Job: to hold a solar panel above the roof of a small vehicle, so that its contacts can be touched with meter probes.

1. The panel is 68 x 33 and weighs 10 g. Its flat back is taped on with 1 mm tape.
2. The front edge of its back lies 87.7 ahead of the roof's tail end and 2.3 above the roof. From there the back rises rearward at 31 degrees.
3. Two contacts, 4 mm across, sit on the back 10 mm from the rear edge and 10 mm either side of the middle. They must stay open.
4. The roof is flat, 24 wide, and ends 76 from the tail. One M2 screw is available, 58 from the tail on the middle. It comes up through the roof from below, and its nut goes on top.
5. The vehicle stands 15.6 degrees nose up, outdoors, in dry weather.
6. Fingers will press on the panel, and the support should give a little.
7. 1,000 a year, with cheap tooling only.

A single bent strip can do this, and a strip also gives under a finger. I use 0.8 mm PVC, 14 wide, cut on a steel-rule die, bent warm and drilled.

The foot lies 28.5 along the roof with a 2.2 mm hole for the screw. At the front the strip turns up, rises 5.5 and folds back over the roof into a 42 mm ramp at 31 degrees. Folding back puts the panel's weight above the foot. The knee has a 2.5 mm inside radius, and it bends with the lower ramp when the panel is pressed. The tape starts 14 mm up the ramp, so that the part below it stays free to bend.

The width follows from the contacts. Their inner edges are 8 mm from the middle and the strip ends at 7, so both stay open.

The panel's own weight hardly loads it: 0.1 N at about 20 mm over a section of 14 × 0.8² / 6 = 1.5 mm³ gives 1.3 MPa at the foot's bend.

The model, in CadQuery:

```python
"""Panel bracket. Origin under the rear end of the foot, on the roof's middle, 44.5 ahead of its tail end; x runs forward, z up."""

import math
import cadquery as cq


def sin(degrees):
    return math.sin(math.radians(degrees))


def cos(degrees):
    return math.cos(math.radians(degrees))


WALL = 0.8
SCREW_HOLE = 2.2
BRACKET_W, BRACKET_X, BRACKET_FOOT = 14, 44.5, 28.5
BRACKET_RISE, BRACKET_RAMP, BRACKET_KNEE_R = 5.5, 42, 2.5
BRACKET_SCREW_X = 58
PANEL_TILT = 31
BRACKET_RUN = [BRACKET_FOOT, (90, WALL), BRACKET_RISE, (90 - PANEL_TILT, BRACKET_KNEE_R), BRACKET_RAMP]


def walk(start, heading, run):
    """Stations (point, heading) along a strip of straights and (angle, inside radius) bends; its thickness lies to the left."""
    stations = [(start, heading)]
    for step in run:
        (x, y), way = stations[-1]
        if isinstance(step, tuple):
            angle, radius = step
            arm = radius + WALL if angle > 0 else -radius
            turned = way + angle
            stations.append(((x + arm * (sin(turned) - sin(way)), y + arm * (cos(way) - cos(turned))), turned))
        else:
            stations.append(((x + step * cos(way), y + step * sin(way)), way))
    return stations


def bent_strip(plane, start, heading, run):
    """The side view of such a strip."""
    stations = walk(start, heading, run)
    near = [p for p, _ in stations]
    far = [(x - WALL * sin(way), y + WALL * cos(way)) for (x, y), way in stations]

    def trace(side, points, steps):
        for point, step in zip(points, steps):
            if isinstance(step, tuple):
                side = side.tangentArcPoint(point, relative=False)
            else:
                side = side.lineTo(*point)
        return side

    side = trace(cq.Workplane(plane).moveTo(*start), near[1:], run)
    side = side.lineTo(*far[-1])
    return trace(side, far[-2::-1], run[::-1]).close()


bracket = bent_strip("XZ", (0, 0), 0, BRACKET_RUN).extrude(BRACKET_W / 2, both=True)
bracket = bracket.cut(
    cq.Workplane("XY")
    .center(BRACKET_SCREW_X - BRACKET_X, 0)
    .circle(SCREW_HOLE / 2)
    .extrude(WALL)
)

result = bracket
```
